This part closes the rear of a servo motor and carries its rear bearing, encoder and encoder cover. Datum: the housing's end face on the shaft axis, z to the rear, y up.

- Housing: bore 166 mm, 9 mm deep; M6 threads at x ±57, y ±77; a 4 mm dowel at x 88.5, y 0 stands out 6 mm and only sets the angle.
- Bearing: 62 mm outside, from z 4 to 20. It must slide as the housing grows, yet not creep round. A wave spring behind it needs 3 mm.
- The shaft, 30 mm across, runs on through to the encoder.
- Cover: a tube of 88 mm bore, standing at z 27; four M4 screws on a 97 mm circle at 45 degrees, reaching 11 mm in.
- Encoder coupling: two M3 screws at x ±38.5, seated at z 33.
- Load: 460 N radial, 250 N from the spring.
- IP65, up to 111 C, which the housing reaches when the winding's thermistors trip; 6,000 a year.

One axis has to serve housing, bearing and cover, so this is an A380 die casting with those seats turned. A spigot of 165.96 mm centres it in the housing. The dowel's hole is 4.4 mm wide, so that it cannot fight the spigot.

The bearing seat is 62.02 mm, a sliding fit, with a groove for an O-ring that stops the ring from creeping. Its floor at z 23 leaves the spring its 3 mm, and a 40 mm hole lets the shaft through.

The load is small: 460 N over 62 x 16 mm is 0.5 MPa. A 4 mm conical wall is enough to join the hub to the rim, with four ribs at the hub. The M6 screws sit in ears 13 mm thick. The M4 and M3 threads get cast bosses, since the wall alone is too thin for them. A second spigot, 87.96 mm across, centres the cover. Both spigots have O-ring grooves.

The part in CadQuery (millimetres):

```python
"""Rear shield."""

from math import cos, radians, sin, tan
import cadquery as cq

DRAFT = 1.5
CORE_DRAFT = 3
LEAD_IN = 0.5
SPIGOT_PLAY = 0.04
SLIDE_FIT = 0.02  # bore G6, over the floating bearing
PITCH = {2.5: 0.45, 3: 0.5, 4: 0.7, 5: 0.8, 6: 1, 10: 1.5}
CLEARANCE = {2.5: 2.9, 3: 3.4, 4: 4.5, 5: 5.5, 6: 6.6}
DRILL_POINT = 140
SHIELD_SCREW_X = 57
SHIELD_SCREW_Y = 77
SPIGOT_L, SPIGOT_WALL, RIB_T = 7, 5, 3.5
RING_GROOVE_W, RING_GROOVE_DEPTH, RING_GROOVE_FROM = 2.8, 1.6, 2  # for a 2 mm cord
DOWEL_R = 88.5
DOWEL_CLEARANCE = 4.4  # in the shields: the spigot alone centres them, and the dowel clocks them within 0.15 degrees
HOUSING_END_AT = 205
REAR_BORE = 166
REAR_JOURNAL_D = 30
REAR_BEARING, REAR_BEARING_AT = (REAR_JOURNAL_D, 62, 16, 40), 209  # 6206
REAR_CREEP_RING_AT = REAR_BEARING_AT + REAR_BEARING[2] / 2
REAR_D, REAR_RIM_T, EAR_R, EAR_T = 187, 6, 9.5, 13
REAR_FACE_AT, REAR_FACE_D, REAR_CONE_D, REAR_WALL = 232, 110, 164, 4
REAR_HUB_D, REAR_HOLE_D, COVER_BOSS_D, COUPLING_BOSS_D = 70, 40, 8, 6.5
COVER_BORE = 88
COVER_PCD = 97
COVER_THREAD = 12.5
COVER_SPIGOT_L, COVER_SPIGOT_BORE = 6, 80
COVER_GROOVE_W, COVER_GROOVE_DEPTH = 2.1, 1.2  # for a 1.5 mm cord
COUPLING_PCD = 77
COUPLING_THREAD = 7


def polar(radius, angle):
    return radius * cos(radians(angle)), radius * sin(radians(angle))


def bolt_circle(pcd, count, start=0):
    return [polar(pcd / 2, start + k * 360 / count) for k in range(count)]


def corners(x, y):
    return [(x, y), (-x, y), (-x, -y), (x, -y)]


SHIELD_HOLES = corners(SHIELD_SCREW_X, SHIELD_SCREW_Y)
COVER_HOLES = bolt_circle(COVER_PCD, 4, 45)
COUPLING_HOLES = bolt_circle(COUPLING_PCD, 2)


def outline(points):
    """A closed sketch through (x, y) or (x, y, corner radius)."""
    sketch = cq.Sketch().polygon([p[:2] for p in [*points, points[0]]])
    for x, y, radius in [p for p in points if len(p) > 2]:
        sketch = sketch.reset().vertices(cq.selectors.NearestToPointSelector((x, y, 0))).fillet(radius)
    return sketch.reset()


def turned(points):
    """A round piece, from its half section through (radius, z)."""
    return cq.Workplane("XZ").placeSketch(outline(points)).revolve(360, (0, 0, 0), (0, 1, 0))


def point_length(d):
    return d / 2 / tan(radians(DRILL_POINT / 2))


def tap_drill(size):
    return size - PITCH[size]


def drill_depth(size, thread):
    """Depth to the drill's tip under a blind thread."""
    return thread + 2 * PITCH[size] + point_length(tap_drill(size))


def blind_hole(d, depth, pilot, tip):
    """A hole down from z = 0, over its pilot hole and the drill's point."""
    return turned([(0, 0), (d / 2, 0), (d / 2, -depth), (pilot / 2, -depth),
                   (pilot / 2, point_length(pilot) - tip), (0, -tip)])


def tapped_hole(size, thread):
    return blind_hole(size, thread, tap_drill(size), drill_depth(size, thread))


def spigot(bore, root, way, length, groove_w, groove_depth):
    """A spigot's outside from its root to its tip, with O-ring groove and lead-in."""
    r, floor = (bore - SPIGOT_PLAY) / 2, bore / 2 - groove_depth
    near, far = RING_GROOVE_FROM, RING_GROOVE_FROM + groove_w
    steps = [(r, 0), (r, near), (floor, near), (floor, far), (r, far), (r, length - LEAD_IN), (r - LEAD_IN, length)]
    return [(radius, root + way * z) for radius, z in steps]


REAR_DEPTH = REAR_FACE_AT - HOUSING_END_AT
REAR_SPIGOT = spigot(REAR_BORE, 0, -1, SPIGOT_L, RING_GROOVE_W, RING_GROOVE_DEPTH)
COVER_SPIGOT = spigot(COVER_BORE, REAR_DEPTH, 1, COVER_SPIGOT_L, COVER_GROOVE_W, COVER_GROOVE_DEPTH)


def creep_groove(bearing, middle):
    """In a bearing's seat: the radius of its floor, from, to."""
    return bearing[1] / 2 + COVER_GROOVE_DEPTH, middle - COVER_GROOVE_W / 2, middle + COVER_GROOVE_W / 2


REAR_CREEP_GROOVE = creep_groove(REAR_BEARING, REAR_CREEP_RING_AT - HOUSING_END_AT)


def cover_rib():
    """A rib along +x, widening towards the shield's face."""
    length, flare = (COVER_PCD - REAR_HUB_D) / 2, 2 * COVER_THREAD * tan(radians(CORE_DRAFT))
    middle = (REAR_HUB_D + COVER_PCD) / 4 - 2
    return (
        cq.Workplane("XY", origin=(middle, 0, REAR_DEPTH - COVER_THREAD - 3))
        .rect(length, RIB_T)
        .workplane(offset=COVER_THREAD)
        .rect(length + flare, RIB_T + flare)
        .loft(ruled=True)
    )


def coupling_boss(tip):
    """A boss on +x, round towards the axis and square towards the wall, widening down from its tip."""
    height = tip - REAR_DEPTH + 1
    r = COUPLING_BOSS_D / 2
    boss = cq.Workplane("XY", origin=(COUPLING_PCD / 2, 0, tip))
    for step, w in [(0, r), (-height, r + height * tan(radians(CORE_DRAFT)))]:
        boss = (
            boss.workplane(offset=step)
            .moveTo(0, -w)
            .lineTo(w, -w)
            .lineTo(w, w)
            .lineTo(0, w)
            .threePointArc((-w, 0), (0, -w))
            .close()
        )
    return boss.loft(ruled=True)


def rear_shield_body(section):
    """The cast features of the rear shield, on a turned section whose joint face lies at z = 0."""
    back, tip = REAR_DEPTH, max(p[1] for p in section)
    rim = (
        cq.Sketch()
        .circle(REAR_D / 2)
        .push(SHIELD_HOLES)
        .circle(EAR_R)
        .reset()
        .clean()
        .vertices()
        .filter(lambda v: abs(v.Center().Length - REAR_D / 2) < 0.01 and abs(v.Center().y) > 1)
        .fillet(4)
        .reset()
    )
    ears = (
        cq.Workplane("XY", origin=(0, 0, REAR_RIM_T))
        .pushPoints(SHIELD_HOLES)
        .circle(EAR_R - 0.8)
        .extrude(EAR_T - REAR_RIM_T, taper=CORE_DRAFT)
    )
    body = (
        cq.Workplane("XY")
        .placeSketch(rim)
        .extrude(REAR_RIM_T, taper=CORE_DRAFT)
        .union(ears)
        .cut(cq.Workplane("XY").circle(REAR_CONE_D / 2 + 0.5).extrude(EAR_T, both=True))
        .union(turned(section))
    )
    # Bosses for the cover's and the coupling's screws, and ribs round the hub
    body = body.union(
        cq.Workplane("XY", origin=(0, 0, back - COVER_THREAD - 4))
        .pushPoints(COVER_HOLES)
        .circle(COVER_BOSS_D / 2)
        .extrude(COVER_THREAD + 1, taper=-DRAFT)
    )
    for angle in (45, 135, 225, 315):
        body = body.union(cover_rib().rotate((0, 0, 0), (0, 0, 1), angle))
    for angle in (0, 180):
        body = body.union(coupling_boss(tip).rotate((0, 0, 0), (0, 0, 1), angle))
    return body


def rear_hollow():
    """As cast, from the spigot's end along the cone to the hub's face."""
    inside, floor = REAR_BORE / 2 - SPIGOT_WALL, REAR_DEPTH - REAR_WALL
    return [(inside, -SPIGOT_L), (inside - 0.6, 4.5, 3), (REAR_FACE_D / 2 - 1.5, floor, 3), (REAR_HUB_D / 2 + 0.9, floor, 1.5), (REAR_HUB_D / 2, 0)]


def rear_bearing_seat():
    seat, floor = (REAR_BEARING[1] + SLIDE_FIT) / 2, REAR_DEPTH - REAR_WALL
    return [(seat + 1, 0), (seat, 1), (seat, floor), (REAR_HOLE_D / 2, floor), (REAR_HOLE_D / 2, REAR_DEPTH)]


def encoder_well():
    return [(COVER_SPIGOT_BORE / 2 - 0.4, REAR_DEPTH, 1), (COVER_SPIGOT_BORE / 2, REAR_DEPTH + COVER_SPIGOT_L)]


back = REAR_DEPTH
section = [*REAR_SPIGOT, *rear_hollow(), *rear_bearing_seat(), *encoder_well(), *COVER_SPIGOT[::-1],
           (REAR_FACE_D / 2, back), (REAR_CONE_D / 2, REAR_RIM_T), (REAR_SPIGOT[0][0], REAR_RIM_T)]
floor, near, far = REAR_CREEP_GROOVE
shield = (
    rear_shield_body(section)
    .cut(cq.Workplane("XY", origin=(0, 0, near)).circle(floor).extrude(far - near))
    .pushPoints(SHIELD_HOLES)
    .circle(CLEARANCE[6] / 2)
    .cutThruAll()
    .pushPoints([(DOWEL_R, 0)])
    .circle(DOWEL_CLEARANCE / 2)
    .cutThruAll()
)
for x, y in COVER_HOLES:
    shield = shield.cut(tapped_hole(4, COVER_THREAD).translate((x, y, back)))
for x, y in COUPLING_HOLES:
    shield = shield.cut(tapped_hole(3, COUPLING_THREAD).translate((x, y, back + COVER_SPIGOT_L)))

result = shield
```
